This is the running surface of the small free rollers round a mecanum wheel. There are 36 on a robot, so 36,000 a year.

The roller's axis passes 24 mm from the wheel's axis and is inclined to it at 45 degrees. Nine rollers share the wheel, 40 degrees apart. Together they must roll on an unbroken circle of 60 mm diameter, because any flat or gap shakes the lidar above.

The tread sits on a polypropylene tube 5.3 mm in outside diameter and 29.2 mm long, and must never slip or creep along it. The fixed ears that hold the pin stand 15 mm from the roller's middle at each end; rubbing there would brake the roller.

The load is 3.3 N at rest and 6.6 N at times. Floors are lino, wood and painted board, and it must grip them without leaving marks.

Because the roller lies askew, a plain cylinder would make the wheel bumpy. The tread has to be a barrel. In the middle its radius is 30 - 24 = 6 mm. At the ends, 14.4 mm out, the axis has moved away from the wheel's centre and a radius of 4.1 mm reaches the same 60 mm circle. One arc through these points keeps the outline round.

At that length the contact line covers about 43 degrees of the wheel. Rollers 40 degrees apart then overlap by 3 degrees and leave no gap.

I mould it in TPE, which grips smooth floors, directly over the polypropylene tube. That bonds the two and saves an assembly step 36 times a robot. The wall is 3.35 mm in the middle and 1.45 mm at the ends.

The tread stops 0.2 mm short of the tube at each end, so the hard tube meets the ear and not the soft tread. The gate is on an end face, off the running surface.

CAD program (CadQuery, mm):

```python
"""Roller tread. The barrel keeps the wheel's outline round."""

import cadquery as cq

WHEEL_RADIUS = 30
ROLLER_ORBIT = 24
TREAD_HALF, TREAD_END = 14.4, 4.1
CORE_D = 5.3

result = (
    cq.Workplane("XZ")
    .moveTo(TREAD_END, -TREAD_HALF)
    .threePointArc((WHEEL_RADIUS - ROLLER_ORBIT, 0), (TREAD_END, TREAD_HALF))
    .lineTo(0, TREAD_HALF)
    .lineTo(0, -TREAD_HALF)
    .close()
    .revolve(360, (0, 0), (0, 1))
    .faces(">Z")
    .workplane()
    .hole(CORE_D)
)
```
